This part anchors the rear end of a soft air bellows on the back of a gloved hand and lets the air in. One design must serve all five digits, though the cloth leans differently under each.

Datum: the point on the bellows' axis where its folds begin.
- The bellows' round open neck, 11.1 mm outside with a 0.55 mm wall, runs 8 mm back from the datum.
- An air tube, 6 mm outside and 3 mm bore, arrives from behind on the same axis.
- A 16 mm wide elastic tape lies on the cloth, 9.9 mm below the datum, and rises 12° toward the wrist. It must be held too.
- A 0.8 mm cord ends on each side.
- At 130 kPa the bellows pushes back with 17 N, while the cords together pull forward with 17 N. Vacuum reaches 60 kPa.
- Neighbours allow 23 mm of width.
- 150,000 a year.

The push acts on the axis and the cords pull about 7 mm lower, so the block wants to tip back and lift its toe. I give it a sloping base plate 19 mm long. Its ears are 20.4 mm across, and a hole in each takes a cord's end and the stitch that holds the toe down. With some 15 mm from the ears to the heel, 17 x 6.8 / 15 is about 8 N, or 4 N an ear. Four more holes in the heel sew it through the tape.

The socket is round, so the block can lean about the bellows to suit any digit. It takes the neck 8 mm deep, with about 0.1 mm of room on the diameter for cement and a shoulder to stop on. Behind it a 2 mm port leads through a barb with a 4.1 mm stem.

It is moulded in ABS, which bonds well. The mould parts down the middle, with side cores for socket and port and one from below for the stitch holes.

CAD program (CadQuery, mm):

```python
"""Root block. Its long heel spreads the moment of the thrust over the back of the hand, and is sewn through the tape's end.

The origin lies on the bellows' axis, 2.5 mm behind the datum; +y runs toward the wrist, +z away from the hand."""

import math
import cadquery as cq

DRAFT, PIN_TAPER = 1, 0.009  # on moulded walls, in degrees; on long core pins, per mm
SIDES = (-1, 1)
COLLAR_L = 5
COLLAR_TOP = 7.5
NECK_D = 11.1
BELLOWS_WALL = 0.55
ROOT_NECK_L, BOND, LEAD_IN = 8, 0.1, 0.3
STITCH_D = 1.3
BLOCK_W, BLOCK_L, BOSS_D, BOSS_L = 14.5, 14, 7, 0.9  # root block, and the ring round its barb
SEAT_Z, SEAT_SLOPE, PLATE_W, PLATE_HEEL_W, PLATE_TOE, PLATE_HEEL, PLATE_T = -9.4, 12, 20.4, 16.4, 2.5, 21.5, 1.3  # its base plate
PLATE_EAR = (8.3, 6.5)  # a hole in each ear takes the stitch that holds the toe down, and an end of the cord
PLATE_STITCHES = [(side * x, y) for side in SIDES for x, y in (PLATE_EAR, (5.6, 14.8), (5.6, 18.8))]  # those in the heel go through the tape
PORT_D = 2
BARB_L, BARB_D, BARB_RIDGE = 5.5, 4.1, 4.5  # for 6 x 3 tube

ROOT_BACK = BLOCK_L - COLLAR_L / 2


def barb(origin, length=BARB_L, stem=BARB_D, ridge=BARB_RIDGE):
    """A hose barb standing on the origin, along +y."""
    return (
        cq.Workplane("XY", origin=origin)
        .polyline([(0, 0), (stem / 2, 0), (stem / 2, length - 3), (ridge / 2, length - 2.8), (stem / 2, length), (0, length)])
        .close()
        .revolve(360, (0, 0), (0, 1))
    )


BORE_R = (NECK_D + BOND) / 2


def stitch_pins(spots, length):
    """The pins that form closed stitch holes from below; each ends at its spot."""
    return cq.Compound.makeCompound([
        cq.Solid.makeCone(STITCH_D / 2, STITCH_D / 2 + PIN_TAPER * length, length, cq.Vector(*spot), cq.Vector(0, 0, -1))
        for spot in spots
    ])


SOCKET_FLOOR = ROOT_BACK - 1.8


def root_block_bore():
    """The socket for the bellows' open neck, with a shoulder to stop on, and the port through the barb."""
    mouth, step, end = -COLLAR_L / 2, ROOT_NECK_L - COLLAR_L / 2, ROOT_BACK + BOSS_L + BARB_L + 1
    throat = NECK_D / 2 - BELLOWS_WALL
    return (
        cq.Workplane("XY")
        .polyline([(0, mouth), (BORE_R + 0.05 + LEAD_IN, mouth), (BORE_R + 0.05, mouth + LEAD_IN), (BORE_R - 0.03, step), (throat, step),
                   (throat - 0.1, SOCKET_FLOOR), (PORT_D / 2, SOCKET_FLOOR), (PORT_D / 2, end), (0, end)])
        .close()
        .revolve(360, (0, 0), (0, 1))
    )


SEAT = cq.Location((0, 0, SEAT_Z)) * cq.Location((0, 0, 0), (1, 0, 0), SEAT_SLOPE)


def plate_holes(length=3):
    return stitch_pins([(SEAT * cq.Location((x, y, PLATE_T + 0.3))).toTuple()[0] for x, y in PLATE_STITCHES], length)


def seat(y):
    return (y, SEAT_Z + PLATE_T / 2 + y * math.tan(math.radians(SEAT_SLOPE)))


toe, heel = PLATE_TOE + 0.7, ROOT_BACK - 1

# base plate, with rounded ends
plate = (
    cq.Workplane(cq.Plane(SEAT * cq.Plane.named("YZ").location))
    .center((PLATE_TOE + PLATE_HEEL) / 2, PLATE_T / 2)
    .slot2D(PLATE_HEEL - PLATE_TOE, PLATE_T)
    .extrude(PLATE_W / 2, both=True, taper=DRAFT / 2)
)

# it narrows from the ears to the heel
edge = [(PLATE_W / 2 - 1, PLATE_TOE - 0.2), (PLATE_W / 2, PLATE_TOE + 2), (PLATE_W / 2, PLATE_EAR[1] + 2), (PLATE_HEEL_W / 2, PLATE_HEEL + 0.2)]
plan = cq.Sketch().polygon([*edge, *[(-x, y) for x, y in edge[::-1]], edge[0]]).vertices(">Y").fillet(2)
plate = plate.intersect(cq.Workplane(cq.Plane(SEAT)).placeSketch(plan).extrude(2 * PLATE_T, both=True))

body = (
    cq.Workplane("YZ", origin=(0, ROOT_BACK - BLOCK_L / 2, COLLAR_TOP - BLOCK_W / 2))
    .placeSketch(cq.Sketch().rect(BLOCK_L, BLOCK_W).vertices().fillet(0.7))
    .extrude(BLOCK_W / 2, both=True, taper=DRAFT / 2)
)

leg = (
    cq.Workplane("YZ")
    .polyline([seat(toe), seat(heel), (heel, -6), (toe, -6)])
    .close()
    .extrude(BLOCK_W / 2 - 0.6, both=True, taper=DRAFT / 2)
)

spout_base = (0, ROOT_BACK - 0.2, 0)
boss = cq.Workplane("ZX", origin=spout_base).circle(BOSS_D / 2).extrude(BOSS_L + 0.2)
spout = barb(spout_base, BOSS_L + BARB_L + 0.3)

result = (
    plate.union(body)
    .union(leg)
    .union(boss)
    .union(spout)
    .cut(root_block_bore())
    .cut(plate_holes())
)
```
